- Keeps a camera gimbal's flat-cable connector plugged in while the drone vibrates.
- Datum: midway between two 1.6 mm thread-forming screws for plastics at x ±8.6, y 0.
- The screws have 2.8 mm heads and enter posts 3.6 mm across. The posts' ends are level with the connector's outer face.
- Connector: 12 x 2.6 mm, centred at y 0.4.
- Two other posts, 5.1 mm across, stand at x ±12.7, y -2.6 and must stay clear.
- It comes off when the gimbal is serviced.
- Dry outdoor air; 60,000 a year.

Posts and connector are level, so a flat plate does it, with no bend or step. It is stamped from 0.4 mm stainless 304: thin, but stiff enough to hold a light connector down over a 17.2 mm span.

The middle is 5 mm wide over 12.8 mm of length and covers the whole connector. Toward its ends the plate narrows, to 3.9 mm at the screws. If it kept its 5 mm to the ends, it would come within about 0.1 mm of the two neighbouring posts. The ends are rounded and reach 1.7 mm past the screws, enough to lie under their heads.

Two 1.8 mm holes give the 1.6 mm screws 0.2 mm of play. The outline is the same turned end for end or over, so it can't be fitted wrongly.

The part in CadQuery (millimetres):

```python
"""Connector plate."""

import cadquery as cq

PLATE_SCREW = (8.6, -42.8)

PLATE_T = 0.4
PLATE_PLAN = [
    (6.4, -2.5),
    (PLATE_SCREW[0] + 1.7, -1.5),
    (PLATE_SCREW[0] + 1.7, 1.5),
    (6.4, 2.5),
    (-6.4, 2.5),
    (-PLATE_SCREW[0] - 1.7, 1.5),
    (-PLATE_SCREW[0] - 1.7, -1.5),
    (-6.4, -2.5),
]

plate = (
    cq.Workplane("XY")
    .polyline(PLATE_PLAN)
    .close()
    .extrude(PLATE_T)
    .edges("|Z")
    .edges(">Y or <Y")
    .fillet(1)
    .edges("|Z")
    .edges(">X or <X")
    .fillet(1.2)
)

holes = (
    cq.Workplane("XY")
    .rarray(2 * PLATE_SCREW[0], 1, 2, 1)
    .circle(0.9)
    .extrude(PLATE_T)
)

result = plate.cut(holes)
```
